- Drives a toothed belt from the shaft of a small brushless motor.
- Datum: the motor's flange face, z = 0.
- Shaft: steel, 5 mm, ends at z = 20.7. Its last 8 mm have a flat 2 mm off the axis.
- Belt: 3GT profile, 3 mm pitch, 9 mm wide, running from z = 6.05 to 15.05. It drives a 40-tooth pulley, which has a flange under the belt only. The reduction must be 8:3.
- Torque: 0.77 Nm at the peak of every stride, about a million a year, in one main direction.
- Speed up to 7,700 rpm. The motor gets hot, with its winding at about 120 °C.
- Room: 9.6 mm radius, z = 4 to 21.5.
- Yearly quantity 300.

A reduction of 8:3 from 40 teeth gives 15 teeth, 13.6 mm across the tips. A key would weaken so small a pulley and its shaft, so I bond it on over the full 14.9 mm. The torque is 308 N at the shaft's surface, over about 200 mm²: 1.5 MPa. Stainless steel 420 expands much as the shaft does, and the bond gap stays even when the motor is hot.

The blank is turned. Then the grooves' roots are drilled and their flanks milled, with rounded tips. The teeth are 9.5 mm long for the 9 mm belt. Above them a hub of 17 mm stands higher than the belt's back and keeps it from climbing, while the other pulley's flange holds it from below.

The hub also has room for two M3 set screws at 90°, one on the shaft's flat, which back up the bond. The bore is 5.03 mm, to leave a film of retaining compound.

CAD program (CadQuery, mm):

```python
"""Motor pulley. Bonded to the shaft over its whole length (1.5 MPa at 0.77 N m), in steel that expands as the shaft does; two set screws back the bond up.
z = 0 lies 8 mm below the motor's flange face."""

import math
import cadquery as cq


def sin(degrees):
    return math.sin(math.radians(degrees))


def cos(degrees):
    return math.cos(math.radians(degrees))


def tan(degrees):
    return math.tan(math.radians(degrees))


BELT_PITCH = 3
BELT_CORD = 0.38
MOTOR_TEETH = 15
GROOVE_D, GROOVE_DEPTH, GROOVE_FLANK, TOOTH_TIP_R = 1.8, 1.2, 10, 0.3  # the groove for a 3GT belt
TEETH_FROM, TEETH_TO = 13.8, 23.3
HUB_D, HUB_TOP, HUB_BORE, HUB_SCREW_ANGLES = 17, 28.7, 5.03, (0, 90)  # the bore leaves room for retaining compound
HUB_SCREW_Z = (TEETH_TO + HUB_TOP) / 2


def tip_radius(teeth):
    return teeth * BELT_PITCH / math.tau - BELT_CORD


def groove_radius(teeth):
    return tip_radius(teeth) - GROOVE_DEPTH + GROOVE_D / 2


def toothed_wheel(teeth):
    """A pulley's teeth: grooves with a round root and sloping flanks, between rounded tips."""
    tip = tip_radius(teeth)
    root = groove_radius(teeth)
    apex = root - GROOVE_D / 2 / sin(GROOVE_FLANK)
    half = (tip + 0.5 - apex) * tan(GROOVE_FLANK)
    flank_x = root - GROOVE_D / 2 * sin(GROOVE_FLANK)
    flank_y = GROOVE_D / 2 * cos(GROOVE_FLANK)
    plan = cq.Workplane("XY", origin=(0, 0, TEETH_FROM))
    groove = (
        plan.moveTo(flank_x, -flank_y)
        .threePointArc((root - GROOVE_D / 2, 0), (flank_x, flank_y))
        .lineTo(tip + 0.5, half)
        .lineTo(tip + 0.5, -half)
        .close()
        .extrude(TEETH_TO - TEETH_FROM)
    )
    wheel = plan.circle(tip).extrude(TEETH_TO - TEETH_FROM)
    for k in range(teeth):
        wheel = wheel.cut(groove.rotate((0, 0, 0), (0, 0, 1), 360 * k / teeth))
    return (
        wheel.edges("|Z")
        .filter(lambda e: math.hypot(e.Center().x, e.Center().y) > tip - 0.01)
        .fillet(TOOTH_TIP_R)
    )


hub = cq.Workplane("XY", origin=(0, 0, TEETH_TO)).circle(HUB_D / 2).extrude(HUB_TOP - TEETH_TO)
bore = cq.Workplane("XY", origin=(0, 0, TEETH_FROM)).circle(HUB_BORE / 2).extrude(HUB_TOP - TEETH_FROM)
pulley = toothed_wheel(MOTOR_TEETH).union(hub).cut(bore)

screw_hole = cq.Workplane("YZ", origin=(0, 0, HUB_SCREW_Z)).circle(3 / 2).extrude(HUB_D)
for angle in HUB_SCREW_ANGLES:
    pulley = pulley.cut(screw_hole.rotate((0, 0, 0), (0, 0, 1), angle))

result = pulley
```
